On the tail of a motor shaft, an M8 nut clamps a sensor rotor and a bearing's inner ring against a shoulder, and this part fills the space between them. From the bearing's rear face, the sensor rotor must start at 7.5 mm, within 0.05 mm. The shaft there is 11.97 mm across for the first 6.5 mm and then drops to 9.98 mm. The inner ring is 18.4 mm outside, with a rubber seal beyond it; the sensor rotor is 20 mm outside. A fixed bore of 26 mm surrounds the space. Allow for 5 kN of clamping at up to 4,000 rpm. One goes in each of 1,000 motors a year.

This is a plain sleeve whose length and squareness matter, so I turn it, part it from bar and face it to length. Stainless 303 cuts cleanly and needs no plating that would change the length.

It is 7.5 mm long and so overhangs the shaft step by 1 mm. The nut therefore clamps the sensor rotor on the sleeve and never on the step. The 12 mm bore slides on with 0.03 mm of play.

The outside is 16 mm. That keeps it within the inner ring and off the bearing's seal, with 5 mm to the fixed bore. After the 0.3 mm edge breaks each end face still has about 62 mm², so 5 kN gives 81 MPa, well within the steel.

The model, in CadQuery:

```python
"""Resolver spacer."""

import cadquery as cq

EDGE_BREAK = 0.3
REAR_BORE, REAR_W = 12, 10  # 6201
REAR_BEARING_AT = 145
REAR_BEARING_END = REAR_BEARING_AT + REAR_W
WALL_END = 160
CAP_FLOOR = 2.5
RESOLVER_AT = WALL_END + CAP_FLOOR
SPACER_D, SPACER_L = 16, RESOLVER_AT - REAR_BEARING_END

result = (
    cq.Workplane("XY")
    .circle(SPACER_D / 2)
    .circle(REAR_BORE / 2)
    .extrude(SPACER_L)
    .edges("%CIRCLE")
    .chamfer(EDGE_BREAK)
)
```
